Background: the magnets of an eight-pole servo motor need a body between them and the shaft that carries both their flux and their torque.

- Shaft: two ground lands of 24.04 mm, each about 12 mm long, under the ends of this piece; 23.5 mm between them. It is pressed on.
- Magnets: sixteen arcs in two rows, each 50 mm long with an inside diameter of 46.05 mm, bonded on. Their lengths scatter by a few tenths.
- A ring bears on each end face and sets the magnets' place.
- Flux: 1.26 mWb a pole, steady as seen from the rotor.
- Torque: 15 N m peak.
- Quantity: 1,500 a year.

Because the flux stands still in the rotor, the hub can be solid steel instead of sheets. I turn it from 11SMnPb30 bar: low in carbon, so it carries flux well, and quick to cut.

Between the 24 mm bore and the 46 mm outside there are 11 mm of steel. Half a pole's flux through 11 × 100 mm² is 0.57 T, far from saturation.

The 0.04 mm interference gives about 124 MPa on the lands. With friction of 0.12 over 24 mm of length that holds some 320 N m, so 15 N m needs no key.

The length is 100.6 mm: two rows of magnets and 0.6 mm for their scatter, so the end rings meet the hub before they squeeze the magnets. The bore is reamed straight through, and 0.5 mm chamfers lead it on to the lands.

CAD program (OpenSCAD, mm):

```openscad
// Rotor hub.

$fn = 96;

LEAD = 0.5; // lead-in chamfer
HUB_BORE = 24;
HUB_D = 46;
MAGNET_L = 50;
ROW_GAP = 0.6; // room for the scatter of magnets and hub
HUB_L = 2 * MAGNET_L + ROW_GAP;

module ring_section(bore, outside, start, end, edge = 0) {
    width = (outside - bore) / 2;
    height = end - start;
    translate([(bore + outside) / 4, (start + end) / 2])
        hull() {
            square([width - 2 * edge, height], center = true);
            square([width, height - 2 * edge], center = true);
        }
}

rotate_extrude()
    ring_section(HUB_BORE, HUB_D, 0, HUB_L, LEAD);
```
